The 5 mm polycarbonate deck of a small carrier needs support in its middle, between the battery and the electronics. Each support stands on the 4 mm floor plate, over a countersunk 5.5 mm hole for an M5 x 12 screw, and meets the deck's underside 77 mm higher, where nothing holds it. The tightest spot is 14 mm wide, between a circuit board and a cross member. If someone steps on the deck, one support may take 1,000 N straight down. The room is dry, and 300 are needed a year.

This is a short column, so its diameter follows from the room and from what the plastic deck can bear. A 12 mm bar leaves 1 mm on each side in the 14 mm gap.

Its top has a 0.5 mm chamfer, so no sharp edge digs into the polycarbonate. That leaves an 11 mm face, and 1,000 N / 95 mm² = 10.5 MPa on the deck. The aluminium itself is barely loaded.

I take bright 6061-T6 bar as it comes, face it to 77 mm and tap one end M5, 9.5 mm deep. The screw reaches 8 mm into it through the floor plate. The top stays plain, since the deck only rests there. The posts are anodised.

The model, in FreeCAD:

```python
"""Lid post. Ten of these carry the middle of the lid, which is the deck. It lies 7 mm above the battery, and sags there by 2 mm under the carrier's full load of 200 kg on 300 x 200 mm, by about 4 at most on 150 x 150, and by 3 under a man who steps there."""

import FreeCAD as App
import Part
from FreeCAD import Vector

HEIGHT = 98
BELLY = 12
LID_T = 5
FLOOR_T = 4
WALL_TOP, DECK = HEIGHT - LID_T, BELLY + FLOOR_T
LID_POST_D = 12
PITCH = {2.5: 0.45, 3: 0.5, 4: 0.7, 5: 0.8, 6: 1}
TAP_DRILL = {2.5: 2.05, 3: 2.5, 4: 3.3, 5: 4.2, 6: 5}
UP = Vector(0, 0, 1)


def tapped(at, along, size, length):
    drilled = Part.makeCylinder(TAP_DRILL[size] / 2, length + 3 * PITCH[size], at, along)
    return drilled.fuse(Part.makeCylinder(size / 2, length, at, along)).removeSplitter()


def chamfered(shape, z, size):
    """The shape with its edges at height z chamfered."""
    return shape.makeChamfer(size, [e for e in shape.Edges if abs(e.CenterOfMass.z - z) < 1e-6])


LID_POST_L = WALL_TOP - DECK

post = Part.makeCylinder(LID_POST_D / 2, LID_POST_L)
post = chamfered(post, 0, 0.3)
post = chamfered(post, LID_POST_L, 0.5)
post = post.cut(tapped(Vector(0, 0, 0), UP, 5, 9.5))

result = post
Part.show(result)
```
